Folding rear arm of a 31 g quadcopter; it carries a motor. Datum: motor axis, x outward, z above the floor, mm.
- Pivot x -25: post 4.4, z 10.4 to 16. From above come a 2.9 boss to z 16 and a collar at z 19.25. Body roof at z 19.5.
- A key on the post, 52° wide, radius 3.4, top z 14.6, is centred at mid-swing and limits it to 45°.
- A sprung nose (tip radius 2.9, 40° flanks, z 16.8 to 18), 220.5° round from the open arm, must hold it open, and folded from 36° on. Mirrored on the other side.
- Motor 6 x 15, top face z 20.65. Two leads with a 3.0 x 1.1 plug run from its foot to the pivot's top.
- Cover from below at z 10.5; its 1.2 screw at (-8.2, 0.75).
- Guard: dovetail, half width 1.5 at x 3.7 to 2.3 at x 5.15, up to z 13.5; catch 2.3 wide, top z 17.6.
- Lift 0.15 N; 400,000 a year.

Motor, leads and cover enter from below, so the arm is a channel open at the bottom, which also lets it draw straight from its mould. It is ABS with 1.15 mm walls, and widens from 4.5 mm at the motor to 8.4 mm at the pivot. Lift bends it by only 0.15 N x 25 mm = 3.8 N mm; the section is there for falls.

The hinge ring has a 4.5 mm bore. A 97° gap in it, less the 52° key, leaves the 45° swing. The notches for the open arm stop the sprung nose at radius 3.1, so it stays pushed out by 0.2 mm and takes up the play. The folded notch is widened to hold from 36°; in it the nose is pushed out by only about 0.1 mm, and the arm can move between 36° and 45°. Notches for both hands let one moulding serve left and right.

Six ribs, 5.8 mm across their crests, grip the motor under the pod's lid. A sloping slot 3.3 mm wide passes the plug up to a 4.8 mm spool on the ring, which the leads lie round.

CAD program (CadQuery, mm):

```python
"""Rear arm."""

import math
import cadquery as cq

DRAFT = 0.7
PLAY = 0.1
SIDES = (1, -1)
PILOT_D = 0.96
DECK_Z = 10.4
WAIST_SPLIT = 19.5
ARM_UNDER, ARM_PARTING, POD_TOP = DECK_Z + PLAY, 15.4, 21.8


class REAR:
    reach = 25  # pivot to motor
    fold = 45  # rearward swing to its stop
    detent = 220.5  # where its detent's nose stands, from the open arm's direction
    half = 4.2  # half width at the pivot
    top = 20.3  # crown at the pivot
    pod_top = 19.1  # crown at the pod
    crown = 0.45  # rise of the crown over its edges
    shoulder = 0.3  # radius of those edges


ARM_HALF, ARM_START, ARM_WALL = 2.25, 4.3, 1.15
FOLD_WITH_GUARDS = 36  # the rear detents hold from here to the stop, so also with the guards on, whose rails meet at 39
MOTOR_Z = POD_TOP - ARM_WALL
POD_D, POD_BORE, SEAT_D, SEAT_Z, SEAT_GRIP, POD_EYE = 8.9, 6.8, 6.2, 14, 2.9, 4.2
CRUSH_RIBS = 6
CRUSH_D = 5.8
CRUSH_LEAD = 0.8
POD_PROFILE = [(-5.2, ARM_UNDER), (5.15, ARM_UNDER), (5.2, ARM_PARTING), (5.15, 16.8), (3.85, POD_TOP), (-3.9, POD_TOP), (-5.3, ARM_PARTING)]
POD_RIBS, POD_EDGE_R = [(6, 2.3), (0, 2.3), (-1, 2.65), (-6, 2.65)], 0.3
POD_SLOT_ANGLES = (60, 120, 240, 300)
POD_SLOT_W = 1.1
POD_SLOT_R = 2.6
POD_SLOT_Z = 19
WIRE_WAY_HALF = 1.1
DOVETAIL = [(5.15, 2.3), (3.7, 1.5)]
DOVETAIL_DRAFT = 0.6
BARB_TOP, BARB_W = 17.6, 2.3
BARB_PROFILE = [(5, 13.6), (6.12, ARM_PARTING), (6.1, BARB_TOP), (4.6, BARB_TOP)]
COVER_SCREW = (-8.2, 0.75)
COVER_BOSS_D = 2.85
POST_D = 4.4
POST_TOP = 16
HINGE_PLAY = 0.1
RING_D, RING_TOP, RING_EYE, SPOOL_D, SPOOL_TOP = 6.8, 18, 3, 4.8, 19.15  # the motor's leads lie round the spool, below the seam that the top closes
ROOF_GAP = 3.55
LEAD_RAMP, LEAD_RAMP_HALF, PLUG_WAY = [(2.15, SPOOL_TOP), (3.42, 15.6)], 1.65, 1.35  # the motor's plug is threaded up between the ramp and the roof's end
KEY_ANGLE, KEY_R, KEY_H = 52, 3.4, 4.2  # the stop of a rear arm
NOSE_R = 2.9
NOSE_HALF = 0.25
NOSE_FLANK = 40
NOSE_H = 1.2
NOTCH_R, PRELOAD = 3, 0.2
HEAD_ROOM = 0.25
SADDLE_TOP = 13.4


def both(half):
    """A whole outline from its half at +x."""
    return [*half, *((-p[0], *p[1:]) for p in reversed(half) if p[0])]


def both_y(half):
    """A whole outline from its half at +y."""
    return [*half, *((p[0], -p[1]) for p in reversed(half) if p[1])]


def polar(r, angle):
    return r * math.cos(math.radians(angle)), r * math.sin(math.radians(angle))


def tan(angle):
    return math.tan(math.radians(angle))


def outline(points, plane, inset=0.0):
    """A wire through the points, moved in by inset, with their corner radii."""
    ring = [cq.Vector(p[0], p[1], 0) for p in points]
    hand = math.copysign(1, sum(a.cross(b).z for a, b in zip(ring, ring[1:] + ring[:1])))
    corners = []
    for k, p in enumerate(points):
        come, go = (ring[k] - ring[k - 1]).normalized(), (ring[(k + 1) % len(ring)] - ring[k]).normalized()
        turn = math.atan2(come.cross(go).z, come.dot(go))
        inward = cq.Vector(0, 0, hand).cross(come + go).normalized()
        corner, convex = ring[k] + inward * (inset / math.cos(turn / 2)), math.copysign(1, turn * hand)
        r = p[2] if len(p) > 2 else 0
        run = r * math.tan(abs(turn) / 2)
        arc = (corner - come * run, corner + inward * (convex * r * (1 / math.cos(turn / 2) - 1)), corner + go * run)
        corners.append([plane.toWorldCoords(v) for v in arc])
    edges = []
    for k, (start, middle, end) in enumerate(corners):
        edges.append(cq.Edge.makeLine(corners[k - 1][2], start))
        if (end - start).Length > 1e-6:
            edges.append(cq.Edge.makeThreePointArc(start, middle, end))
    return cq.Wire.assembleEdges(edges)


def level(z):
    return cq.Plane.named("XY", (0, 0, z))


def drafted(points, z0, z1, draft=DRAFT):
    """The outline raised or sunk from z0 to z1, narrowing by its draft."""
    return cq.Solid.makeLoft([outline(points, level(z0)), outline(points, level(z1), abs(z1 - z0) * tan(draft))], True)


def pin(at, d, z0, z1, draft=DRAFT):
    """A round boss or hole of diameter d at z0, narrowing toward z1."""
    return turned([(0, z0), (d / 2, z0), (d / 2 - abs(z1 - z0) * tan(draft), z1), (0, z1)], at)


def turned(section, at=(0, 0)):
    """A section (radius, height) revolved about the vertical through its place."""
    return cq.Workplane("XZ", origin=(*at, 0)).polyline(section).close().revolve(360, (0, 0, 0), (0, 1, 0))


def along_y(profile, half):
    """A profile (x, z) extruded by half to either side."""
    return cq.Workplane("XZ", origin=(0, -half, 0)).polyline(profile).close().extrude(-2 * half)


def rectangle(x0, x1, y0, y1):
    return [(x0, y0), (x1, y0), (x1, y1), (x0, y1)]


def rotated(points, angle):
    c, s = polar(1, angle)
    return [(x * c - y * s, x * s + y * c) for x, y in points]


def arm_half(arm, out):
    """Half the arm's width at a distance from its pivot."""
    return arm.half + (ARM_HALF - arm.half) * out / (arm.reach - ARM_START)


def sector(r0, r1, start, end):
    steps = [start + (end - start) * k / 4 for k in range(5)]
    return [*(polar(r1, a) for a in steps), *(polar(r0, a) for a in reversed(steps))]


def nose_flank(tip, radii):
    """Points of one flank of a detent's nose whose tip stands at the given radius."""
    return [(r, NOSE_HALF + (r - tip) / tan(NOSE_FLANK)) for r in radii]


def notch_plan(tip, spread=0.0):
    """A notch whose flanks stop a nose at the radius tip; spread widens it by an angle each way."""
    flank = nose_flank(tip, (NOTCH_R, RING_D / 2 + 0.15))
    return [*rotated(flank, spread), *rotated([(r, -s) for r, s in reversed(flank)], -spread)]


def beam(arm, wall=0.0, below=0.0, end=0.0):
    """An arm's beam from the pod to the pivot, inside a wall of the given thickness."""
    sections = []
    for out in (arm.reach - ARM_START, end):
        half, top = arm_half(arm, out) - wall, arm.top + (arm.pod_top - arm.top) * out / (arm.reach - ARM_START) - wall
        lean = (ARM_PARTING - ARM_UNDER) * tan(DRAFT)
        waist = [(half + lean, ARM_UNDER - below)] if wall else [(half - lean, ARM_UNDER), (half, ARM_PARTING)]
        crown = [(half - lean, top - arm.crown, max(arm.shoulder - wall, 0.3)), (0, top + arm.crown * 0.2, half * (2 - wall))]
        sections.append(outline(both(waist + crown), cq.Plane.named("YZ", (out - arm.reach, 0, 0))))
    return cq.Solid.makeLoft(sections, True)


def root_opening(arm):
    """The plan of the opening in the arm's roof, over the hinge ring."""
    inner = arm.half - ARM_WALL + 0.05
    half = [(ROOF_GAP, inner - 0.35), (-5, inner + 0.55)]
    return [(x - arm.reach, y) for x, y in both_y(half)]


def crush_ribs(root, grip):
    """The ribs that grip a motor's can, from the height root to grip, with a lead-in beyond."""
    crest, taper = CRUSH_D / 2, abs(grip - root) * tan(DRAFT) / 2
    levels = [(root, crest - taper), (grip, crest + taper), (grip + math.copysign(CRUSH_LEAD, grip - root), crest + 0.4)]
    ribs = []
    for k in range(CRUSH_RIBS):
        turn = (k + 0.5) * 360 / CRUSH_RIBS
        ribs.append(cq.Solid.makeLoft([outline(rotated(both_y([(r, 0.04), (r + 0.4, 0.44)]), turn), level(z)) for z, r in levels], True))
    return ribs


def lead_ramp(arm):
    """The slope from the channel up to the hinge's spool, as a slot that passes the motor's plug and bevels the roof's end from below."""
    beyond = [(x + PLUG_WAY, z) for x, z in reversed(LEAD_RAMP)]
    return along_y([(x - arm.reach, z) for x, z in (*LEAD_RAMP, *beyond)], LEAD_RAMP_HALF)


def pod_edge(edge):
    """Whether an edge of the pod's ribs is rounded."""
    middle = edge.positionAt(0.5)
    return abs(middle.x) > 3.5 and middle.z > ARM_PARTING + 0.1 and bool(middle.y or middle.z > POD_TOP - 0.1)


arm = REAR

hinge = (-arm.reach, 0)


def from_hinge(points, turn=0):
    return [(x - arm.reach, y) for x, y in rotated(points, turn)]


# Pod: a barrel with two ribs, tapered to its lid
part = (
    cq.Workplane(obj=drafted(both_y(POD_RIBS), ARM_PARTING, ARM_UNDER, draft=1))
    .union(drafted(both_y(POD_RIBS), ARM_PARTING, POD_TOP, draft=1))
    .intersect(along_y(POD_PROFILE, POD_D))
)
part = part.edges().filter(pod_edge).fillet(POD_EDGE_R)

# what the guard's claws take from the outer rib
(x0, y0), (x1, y1) = DOVETAIL
for way in SIDES:
    claw = [(2 * x0 - x1, way * (2 * y0 - y1)), (x1, way * y1), (x1 - 1, way * (y0 + 0.5))]
    part = part.cut(drafted(claw, ARM_UNDER, SADDLE_TOP + PLAY, draft=DOVETAIL_DRAFT))

barrel = turned(
    [(0, ARM_UNDER), (POD_D / 2 - 0.06, ARM_UNDER), (POD_D / 2, ARM_PARTING), (POD_D / 2 - 0.13, POD_TOP), (0, POD_TOP)]
).intersect(along_y(POD_PROFILE, POD_D))
part = part.union(barrel).union(along_y(BARB_PROFILE, BARB_W / 2))

# Beam; its channel for the leads is open below
part = (
    part.union(beam(arm))
    .cut(beam(arm, ARM_WALL, 1, end=-1))
    .cut(drafted(root_opening(arm), RING_TOP, POD_TOP, draft=-1))
)

# Hinge ring with its spool and the ramp that leads to it; the rear one has a gap for the stop key, and clears the tail deck
bore, eye, floor = (POST_D + HINGE_PLAY) / 2, RING_EYE / 2, POST_TOP + HEAD_ROOM
gap = (arm.fold + KEY_ANGLE) / 2
part = (
    part.union(turned([(0, ARM_UNDER), (RING_D / 2 - 0.06, ARM_UNDER), (RING_D / 2, ARM_PARTING), (RING_D / 2 - 0.02, RING_TOP), (SPOOL_D / 2, RING_TOP), (SPOOL_D / 2, SPOOL_TOP), (0, SPOOL_TOP)], hinge))
    .cut(turned([(0, ARM_UNDER), (bore + 0.3, ARM_UNDER), (bore, ARM_UNDER + 0.3), (bore - 0.06, floor), (eye, floor), (eye + 0.02, SPOOL_TOP - 0.2), (eye + 0.2, SPOOL_TOP), (0, SPOOL_TOP)], hinge))
    .cut(lead_ramp(arm))
    .cut(drafted(from_hinge(sector(1, KEY_R + 0.4, -gap, gap)), ARM_UNDER, DECK_Z + KEY_H + HEAD_ROOM))
    .cut(drafted(from_hinge(rectangle(-1, ROOF_GAP, -6, 6)), WAIST_SPLIT - HEAD_ROOM, POD_TOP, draft=-3))
)

# Notches for either side's finger. The folded rear arms lie in a wide one, whose floor leaves the finger all but free
for way in SIDES:
    for z, draft in ((ARM_UNDER, -DRAFT), (RING_TOP, 0)):
        part = part.cut(drafted(from_hinge(notch_plan(NOSE_R + PRELOAD), way * arm.detent), ARM_PARTING, z, draft=draft))
wide = notch_plan(NOTCH_R, (arm.fold - FOLD_WITH_GUARDS) / 2)
part = part.cut(drafted(from_hinge(wide, 180), RING_TOP - NOSE_H - 2 * HEAD_ROOM, RING_TOP, draft=0))

# Boss for the cover's screw
part = part.union(pin(COVER_SCREW, COVER_BOSS_D, ARM_UNDER, arm.pod_top - 0.75, draft=-0.55))
part = part.cut(pin(COVER_SCREW, PILOT_D + 0.03, ARM_UNDER, arm.pod_top - 1.6, draft=0.5))

# The lid's eye and the cooling slots
part = part.cut(turned([(0, ARM_UNDER), (POD_BORE / 2, ARM_UNDER), (POD_BORE / 2 - 0.04, SEAT_Z - 1), (SEAT_D / 2 + 0.05, SEAT_Z), (SEAT_D / 2, MOTOR_Z - SEAT_GRIP), (SEAT_D / 2, MOTOR_Z), (POD_EYE / 2, MOTOR_Z), (POD_EYE / 2, POD_TOP), (0, POD_TOP)]))
for rib in crush_ribs(MOTOR_Z, MOTOR_Z - SEAT_GRIP):
    part = part.union(rib)
part = part.cut(drafted(rectangle(-ARM_START - 0.5, 0, -WIRE_WAY_HALF, WIRE_WAY_HALF), ARM_UNDER, SEAT_Z - 0.2))

half = POD_SLOT_W / 2
slot_outline = outline(both([(half, POD_SLOT_Z, half - 0.05), (half + 0.05, POD_TOP)]), cq.Plane.named("YZ", (POD_SLOT_R, 0, 0)))
slot = cq.Workplane(obj=cq.Solid.extrudeLinear(slot_outline, [], cq.Vector(POD_D / 2, 0, 0)))
for angle in POD_SLOT_ANGLES:
    part = part.cut(slot.rotate((0, 0, 0), (0, 0, 1), angle))

result = part
```
